On one side of a robot's nose, this upright piece carries the end of the beam that holds the steering. Heights are from the floor and x runs rearward from the steering axis, which stands 47 mm inside this piece's inner face. The beam, 80 mm wide, lies on top at height 210, with M8 screws at x = −28, 0 and 28, 8 mm outward from the inner face, and a 5 mm dowel at x = −14, 10 mm outward. A bracket meets the rear end at x = 116 with M6 screws at heights 120, 140 and 160. A spacer to the side plate begins 20 mm outside the inner face, with M5 threads at x = 12.5 and 47.5, height 119. A 125 x 36 mm wheel turns 90 degrees each way about the axis, its fork sweeping a 45 mm radius up to height 140. A sill pushes the wheel's axle up with 1400 N and back with 904 N. Yearly need: 20.

Threads set the thickness here, not stress. The M8 screws stand 8 mm from the inner face, close to the wheel that pries on them, and that still leaves 4 mm of metal beside the thread. I use 20 mm 6061 plate, which also reaches to the spacer.

The backward push tips the beam with 904 N × 147.5 mm = 133 N·m. About the front edge that loads the rear M8 with 1.4 kN. The beam also pries about the outer edge, with 1400 N × 67/12 / 3 = 2.6 kN a screw, so the threads run 20 mm deep.

The outline is milled in one set-up. It is 80 mm long under the beam and steps down at height 170 to a 60 mm deep arm that runs back to the bracket. The lower edge stops at height 110, because just below that the turned tyre sweeps past the inner face. The spacer's screws go in from the inside, in counterbores 5.5 mm deep, so no head stands out toward the fork.

CAD program (FreeCAD, mm):

```python
"""Near cheek, on the robot's left as it drives forward, drawn lying down.

x runs rearward from the steering axis, y is the height from the floor, z runs outward from the inner face.
"""

import FreeCAD as App
import Part
from FreeCAD import Vector

UP = Vector(0, 0, 1)
DOWN = Vector(0, -1, 0)  # towards the floor
FORE = Vector(-1, 0, 0)
PITCH = {3: 0.5, 4: 0.7, 5: 0.8, 6: 1, 8: 1.25}
CLEARANCE = {3: 3.4, 4: 4.5, 5: 5.5, 6: 6.6, 8: 9}
CAP_HEAD = {3: 5.5, 4: 7, 5: 8.5, 6: 10, 8: 13}
RUN_OUT = 3  # pitches drilled past a blind thread
PRESS = 0.02  # drawn off the dowel's hole to show a press fit; ream it 5 N7, 4.984 to 4.996

SIDE_PITCH = 35
WALL_X = (131, 435)
WALL_T = 10
SPACER_X = 30
SPACER_Z = 119
SPACER_SCREW_X = (-SIDE_PITCH / 2, SIDE_PITCH / 2)
MEMBER_W = 80
MEMBER_Z = 210
CHEEK_T = 20
CHEEK_STEP_Z, CHEEK_LOW, CHEEK_CHIN_Z = 170, 110, 161
CHEEK_NOTCH_X, CHEEK_NOTCH_H = -7, 6
CHEEK_R = 4.5  # inside corners
CHEEK_SCREW_Z, CHEEK_DOWEL, CHEEK_DOWEL_X = (120, 140, 160), 5, -14
MEMBER_SCREW_X, MEMBER_SCREW_INSET = (-28, 0, 28), 8
BRACKET_T = 10
BRACKET_X = WALL_X[0] - WALL_T / 2 - BRACKET_T

# Like holes that go in one way: kind, d, way, spots, depth.
# kind: bored or tap (blind) for a screw of size d; ream of diameter d.
CHEEK_HOLES = {
    "spacer": ("bored", 5, UP, [Vector(SPACER_X + x, SPACER_Z, 0) for x in SPACER_SCREW_X], CHEEK_T),
    "member": ("tap", 8, DOWN, [Vector(x, MEMBER_Z, MEMBER_SCREW_INSET) for x in MEMBER_SCREW_X], 20),
    "dowel": ("ream", CHEEK_DOWEL - PRESS, DOWN, [Vector(CHEEK_DOWEL_X, MEMBER_Z, CHEEK_T / 2)], 10),
    "bracket": ("tap", 6, FORE, [Vector(BRACKET_X, y, CHEEK_T / 2) for y in CHEEK_SCREW_Z], 17)}


def bore_of(kind, d):
    """The diameter of a row's holes; threads are plain, at their major diameter."""
    return CLEARANCE[d] if kind == "bored" else d


def counterbore_of(d):
    return CAP_HEAD[d] + 1.5, d + 0.5


def drill(piece, rows):
    """Cuts rows of holes in the piece."""
    for kind, d, way, spots, depth in rows:
        for spot in spots:
            piece = piece.cut(Part.makeCylinder(bore_of(kind, d) / 2, depth, spot, way))
            if kind == "bored":
                wide, deep = counterbore_of(d)
                piece = piece.cut(Part.makeCylinder(wide / 2, deep, spot, way))
            if kind == "ream":
                piece = piece.cut(Part.makeCone(d / 2 + 0.3, d / 2, 0.3, spot, way))
            if kind == "tap":
                piece = piece.cut(Part.makeCylinder((d - PITCH[d]) / 2, depth + RUN_OUT * PITCH[d], spot, way))
    return piece


def cheek_blank():
    x = MEMBER_W / 2
    notch = CHEEK_CHIN_Z - (CHEEK_NOTCH_X + x)  # the chin falls at 45 degrees
    heel = notch - CHEEK_NOTCH_H
    corners = [(-x, MEMBER_Z), (-x, CHEEK_CHIN_Z), (CHEEK_NOTCH_X, notch), (CHEEK_NOTCH_X, heel),
               (CHEEK_NOTCH_X + heel - CHEEK_LOW, CHEEK_LOW), (BRACKET_X, CHEEK_LOW), (BRACKET_X, CHEEK_STEP_Z),
               (x, CHEEK_STEP_Z), (x, MEMBER_Z)]
    points = [Vector(px, py, 0) for px, py in corners]
    blank = Part.Face(Part.makePolygon(points + points[:1])).extrude(UP * CHEEK_T)
    inside = [Vector(CHEEK_NOTCH_X, notch, CHEEK_T / 2), Vector(x, CHEEK_STEP_Z, CHEEK_T / 2)]
    edges = [e for e in blank.Edges if any(e.CenterOfMass.distanceToPoint(p) < 0.01 for p in inside)]
    return blank.makeFillet(CHEEK_R, edges)


result = drill(cheek_blank(), CHEEK_HOLES.values()).removeSplitter()
Part.show(result)
```
